- Couples a worm wheel to a camera lift's shaft, and lets it slip at about 32 N m when the camera is knocked.
- Datum: the wheel's middle plane, along the shaft.
- Worm wheel: bore 30, 12 mm wide, −6 to 6.
- It is squeezed with 7.6 kN by disc springs 40 × 20.4 and an M20 × 1 nut, −25 to −10, through a 4 mm pressure ring that two 3 mm pins, 12.5 mm off centre, keep from turning.
- Shaft: 15 mm, key 5 × 5 from 8 to 33; a collar at 34 and a spacer at −26 hold the hub.
- Angle sensor's magnet ring: bore 24, from 27 to 34.
- End switches read two 6 × 3 mm magnets at 13, radius 17, at −16 and −109 degrees from the key.
- The sensed angle must survive a slip.
- 100 a year.

A slip between wheel and hub leaves the hub fixed to the shaft. So the magnet ring and both switch magnets sit on the hub, and no position is lost. The hub must not disturb them, which rules out plain steel. I turn it from 303 stainless.

A 40 mm flange backs the worm wheel. The wheel's seat ends 0.5 mm short of the wheel's face, so that the pressure ring squeezes the wheel and not the hub. The two pins stand in that end face, 4 mm deep.

The threaded end is the thinnest section: 18.8 mm at the root round a 15.3 mm bore, 93 mm². The springs' 7.6 kN give 82 MPa there. The keyway therefore stops before it, in a groove where the slotting tool runs out. It can't be broached: a broach passes right through, and would cut the threaded end open. The bore is eased under the thread, and the rest of it guides the hub.

The model, in FreeCAD:

```python
"""Slip hub. The worm wheel is squeezed against its flange, and slips when the camera is knocked. It carries all the magnets, so a slip loses no position."""

import math
import FreeCAD as App
import Part
from FreeCAD import Vector

UP = Vector(0, 0, 1)
SIDES = (1, -1)
SLIP = 0.04
AXLE_D = 15
KEY_W = 5
KEYWAY_DEEP = 2.3
KEYWAY_TO = AXLE_D / 2 + KEYWAY_DEEP
LIFT_TOP = 55
WHEEL_FACE = 12
WHEEL_BORE = 30
FRAME_HALF = 27
SWITCH_X = 13
COLLAR_R = 17
SENSOR_RING = (24, 32, 7)  # its magnet ring: bore, outside and width
HUB_FROM = -26
HUB_TO = FRAME_HALF + SENSOR_RING[2]
HUB_THREAD = 20
DISC_D = 40
RING_PINS = [(0, s * 12.5) for s in SIDES]
TRIP = 16  # an end switch sees its magnet so many degrees before it faces it, and so trips just at the end of the lift's travel
MAGNETS = (-TRIP, LIFT_TOP + TRIP - 180)


def sin(degrees):
    return math.sin(math.radians(degrees))


def cos(degrees):
    return math.cos(math.radians(degrees))


def half(*corners):
    """Half the section of a round piece, from corners (r, z) or (r, z, chamfer)."""
    spots, points = [Vector(c[0], 0, c[1]) for c in corners], []
    for k, (corner, spot) in enumerate(zip(corners, spots)):
        beside = (spots[k - 1], spots[(k + 1) % len(spots)])
        points += [spot + (other - spot).normalize() * corner[2] for other in beside] if len(corner) > 2 else [spot]
    return Part.Face(Part.makePolygon(points + [points[0]]))


def keyway(length, reach=KEYWAY_TO):
    """The hub's keyway, toward +x."""
    return Part.makeBox(reach, KEY_W, length, Vector(0, -KEY_W / 2, 0))


MAGNET_R, HUB_FACE, HUB_SHOULDER, HUB_RELIEF, HUB_DISC = COLLAR_R - 3.5, WHEEL_FACE / 2, 0.5 - WHEEL_FACE / 2, -12, SWITCH_X + 5
HUB_GROOVE, HUB_GROOVE_D, RING_PIN_DEEP = (HUB_FACE - 4, HUB_FACE), 21, 4

bore, eased, stub, seat, flange, ring_seat = AXLE_D / 2 + 0.01, AXLE_D / 2 + 0.15, HUB_THREAD / 2, (WHEEL_BORE - SLIP) / 2, DISC_D / 2, (SENSOR_RING[0] - SLIP) / 2
hub = half((eased, HUB_FROM), (stub, HUB_FROM, 0.7), (stub, HUB_SHOULDER), (seat, HUB_SHOULDER, 0.3), (seat, HUB_FACE), (flange, HUB_FACE, 0.3), (flange, HUB_FACE + 3, 0.3), (COLLAR_R, HUB_FACE + 3),
           (COLLAR_R, HUB_DISC, 0.4), (14, HUB_DISC), (14, FRAME_HALF), (ring_seat, FRAME_HALF), (ring_seat, HUB_TO, 0.4), (bore, HUB_TO, 0.8),
           (bore, HUB_GROOVE[1]), (HUB_GROOVE_D / 2, HUB_GROOVE[1]), (HUB_GROOVE_D / 2, HUB_GROOVE[0]), (bore, HUB_GROOVE[0]), (bore, HUB_RELIEF), (eased, HUB_RELIEF)).revolve(Vector(0, 0, 0), UP, 360)
hub = hub.cut(keyway(HUB_TO - HUB_FACE).translated(Vector(0, 0, HUB_FACE)))
for x, y in RING_PINS:
    hub = hub.cut(Part.makeCylinder(1.5, RING_PIN_DEEP, Vector(x, y, HUB_SHOULDER), UP))
for a in MAGNETS:
    hub = hub.cut(Part.makeCylinder(3.05, COLLAR_R - MAGNET_R + 1, Vector(MAGNET_R * cos(a), MAGNET_R * sin(a), SWITCH_X), Vector(cos(a), sin(a), 0)))

result = hub.removeSplitter()
Part.show(result)
```
